Two of these hold the upper end of a linear actuator on the mast of a glass lifter; at 60 lifters a year that makes 120. Measured from the actuator's pin, whose shank is Ø19.95 for a 20 mm hole, the front face of the mast lies 48 mm back. The mast is a steel tube 40 mm wide and 70 mm deep, and the actuator's 39 mm eye swings between the pair. The actuator pushes or pulls with up to 18 kN, shared by the two, always within 10° of the mast's length. The pin has to slide through both by hand after welding and painting, and the lifter works outdoors.

Each lug takes 9 kN across its length, so it works as a short cantilever from the mast. At the mast's front face the moment is 9 kN × 48 mm = 430 N m. A plate 8 mm thick and 86 mm high carries this at about 44 MPa. Toward the pin the moment falls, so the outline tapers to a 24 mm radius round the hole. There the pin bears with 9,000/(20 × 8) = 56 MPa.

The lug lies flat against the mast's side and laps it by 50 mm. Weld can then run along three edges, and the 40 mm tube itself sets the gap for the eye.

The piece is laser-cut from S355 plate and deburred, with no bend. Its hole is cut 2 mm small, then bored out and reamed to 20 mm with its partner after welding, because two holes finished beforehand wouldn't stay in line. The bore is masked when the mast is painted.

The model, in build123d:

```python
"""Anchor lug."""

from functools import cache
from math import acos, atan2, cos, hypot, pi, sin
from build123d import *

MAST_D = 70
MAST_BACK = 197
PIN_D = 20
ANCHOR = (715, 315)  # the actuator's upper pin
LUG_T, LUG_R, LUG_HEIGHT, LUG_LAP = 8, 24, 86, 50
MAST_FRONT = MAST_BACK + MAST_D


def belt(*circles):
    """The outline drawn taut round circles (x, y, r), counter-clockwise; r = 0 is a corner."""
    normals = []
    for (x0, y0, r0), (x1, y1, r1) in zip(circles, circles[1:] + circles[:1]):
        normals.append(atan2(y1 - y0, x1 - x0) - acos((r0 - r1) / hypot(x1 - x0, y1 - y0)))
    rim = lambda c, a: (c[0] + c[2] * cos(a), c[1] + c[2] * sin(a))
    with BuildSketch() as outline:
        with BuildLine():
            for k, circle in enumerate(circles):
                come, go = normals[k - 1], normals[k]
                if circle[2]:
                    ThreePointArc(rim(circle, come), rim(circle, come + (go - come) % (2 * pi) / 2), rim(circle, go))
                Line(rim(circle, go), rim(circles[(k + 1) % len(circles)], go))
        make_face()
    return outline.sketch


@cache
def make_anchor_lug():
    face, y = MAST_FRONT - ANCHOR[1], LUG_HEIGHT / 2
    with BuildPart() as lug:
        extrude(belt((face - LUG_LAP, -y, 0), (face, -y, 0), (0, 0, LUG_R), (face, y, 0), (face - LUG_LAP, y, 0)), LUG_T)
        Hole(PIN_D / 2)
    return lug.part


result = make_anchor_lug()
```
